In a small rope winch the drum slides along its shaft as it turns. This is that shaft. Positions are from the plane in which the rope leaves the drum.

- Bearing 12 x 24 x 6, from −85 to −79 mm.
- Gearmotor with a hollow shaft, 12 mm bore, from 77 to 120 mm, with a keyway for a 4 x 4 key.
- The drum's hub has a 14 mm bore and a keyway for a 5 x 5 key. It reaches from −78 to 6 mm and slides 66 mm toward the motor.
- Hub and bearing go on over the bearing's end.
- The shaft must not creep out of the motor.
- Loads: 18 N·m, and 500 N of rope pull at 0 mm.
- Greased; 300 a year.

The hub must pass over the bearing's end and the other end must enter the motor, so the shaft is thickest in the middle and steps down both ways: 12.01 mm for a firm bearing fit, 13.9 mm for the hub to slide on, 11.98 mm in the motor.

The rope bends it by about 500 × 82 × 77 / 159 = 20 N·m. At the keyed section, about 190 mm³, that's 105 MPa. The 18 N·m twists the same section, about 460 mm³ in torsion, with 39 MPa. Together that's √(105² + 3 × 39²) = 125 MPa, still easy for C45. The shaft is turned from bright bar, its key seats are milled, and all three diameters are ground between the same centres so they run true. No chuck can hold it and leave all three free, so each end has a 60° seat for a centre: the bearing's end a centre hole, 2 mm drilled and 4.25 mm wide at its mouth, and the M5 thread a countersink 7 mm wide.

The drum's key is 90 mm long and centred on the rope's plane, so at least 50 mm of it stays in the hub over the whole travel. The motor's key is 32 mm long. The shaft ends 0.5 mm inside the hollow shaft; an M5 screw and washer there draw it in against its shoulder.

CAD program (FreeCAD, mm):

```python
"""Winch shaft."""

import FreeCAD as App
import Part
from FreeCAD import Vector

FRAME_FROM = -79
FRAME_TO = 73
PLATE_T = 6
FRAME_THREAD_L = 12
LEAD_BORE = 14
DRUM_BEARING, SLIDE_PLAY, DRUM_KEY, MOTOR_KEY = (12, 24, 6), 0.1, (5, 90, 3), (4, 32, 2.5)      # 6901; keys DIN 6885 A: width, length, depth in the shaft
WINCH_PILOT_L = 2
WINCH_SHAFT_D = 12
QUILL_L = 43
QUILL_Z = FRAME_TO + PLATE_T - WINCH_PILOT_L
SNUG = 0.02
TIGHT = 0.02
JOURNAL_TIGHT = 0.01
CENTRE_D, CENTRE_L, CENTRE_MOUTH_D, THREAD_MOUTH_D = 2, 4, 4.25, 7      # the shaft is ground between centres
C = 0.5
UP = Vector(0, 0, 1)
DOWN = Vector(0, 0, -1)
PITCH = {3: 0.5, 4: 0.7, 5: 0.8, 6: 1, 8: 1.25}


def turn(*corners):
    """Revolves the section through corners (radius, z) about z."""
    points = [Vector(r, 0, z) for r, z in corners]
    section = Part.Face(Part.makePolygon(points + points[:1]))
    return section.revolve(Vector(0, 0, 0), UP, 360)


def hole(shape, place, way, d, depth):
    """A hole that runs from place along way."""
    return shape.cut(Part.makeCylinder(d / 2, depth, place, way))


def drilled(shape, place, way, d, depth):
    """A blind hole that ends in the drill's point."""
    shape = hole(shape, place, way, d, depth)
    return shape.cut(Part.makeCone(d / 2, 0, 0.3 * d, place + way * depth, way))


def tapped(shape, place, way, d, depth):
    """A blind thread, with its tap drill three pitches deeper."""
    shape = hole(shape, place, way, d, depth)
    return drilled(shape, place, way, d - PITCH[d], depth + 3 * PITCH[d])


def centred(shape, place, way, mouth_d):
    """A 60 degree seat for the grinder's centre, in the mouth of a hole."""
    return shape.cut(Part.makeCone(mouth_d / 2, 0, mouth_d * 3 ** 0.5 / 2, place, way))


def slot(floor, length, width, height):
    """A round-ended slot along z, from its floor outward along x."""
    r, h = width / 2, length / 2 - width / 2
    a, b = floor + Vector(0, -r, -h), floor + Vector(0, -r, h)
    c, d = floor + Vector(0, r, h), floor + Vector(0, r, -h)
    wire = Part.Wire([
        Part.LineSegment(a, b).toShape(),
        Part.Arc(b, floor + Vector(0, 0, length / 2), c).toShape(),
        Part.LineSegment(c, d).toShape(),
        Part.Arc(d, floor - Vector(0, 0, length / 2), a).toShape(),
    ])
    return Part.Face(wire).extrude(Vector(height, 0, 0))


KEYS = [(Vector(d / 2 - depth, 0, z), width, length)      # on the floors of their seats
        for d, z, (width, length, depth) in ((LEAD_BORE, 0, DRUM_KEY), (WINCH_SHAFT_D, QUILL_Z + QUILL_L / 2, MOTOR_KEY))]


def shaft_body(stock=0):
    """It steps down toward both ends: drum and bearing go on over the journal, and the other end is drawn into the motor's hollow shaft."""
    start, end, edge = FRAME_FROM - DRUM_BEARING[2], QUILL_Z + QUILL_L - 0.5, 0.3
    journal, slide, seat = (DRUM_BEARING[0] + JOURNAL_TIGHT + stock) / 2, min(LEAD_BORE - SLIDE_PLAY + stock, LEAD_BORE) / 2, (WINCH_SHAFT_D - SNUG + stock) / 2
    body = turn(
        (0, start), (journal - C, start), (journal, start + C), (journal, FRAME_FROM),
        (slide - edge, FRAME_FROM), (slide, FRAME_FROM + edge),
        (slide, QUILL_Z - edge), (slide - edge, QUILL_Z),
        (seat, QUILL_Z), (seat, end - C), (seat - C, end), (0, end))
    return body, end


shaft, end = shaft_body()
for floor, width, length in KEYS:
    shaft = shaft.cut(slot(floor, length, width - TIGHT, width))
thread_end = Vector(0, 0, end)
shaft = tapped(shaft, thread_end, DOWN, 5, FRAME_THREAD_L)
shaft = centred(shaft, thread_end, DOWN, THREAD_MOUTH_D)
bearing_end = Vector(0, 0, FRAME_FROM - DRUM_BEARING[2])
shaft = drilled(shaft, bearing_end, UP, CENTRE_D, CENTRE_L)
shaft = centred(shaft, bearing_end, UP, CENTRE_MOUTH_D)

result = shaft
Part.show(result)
```
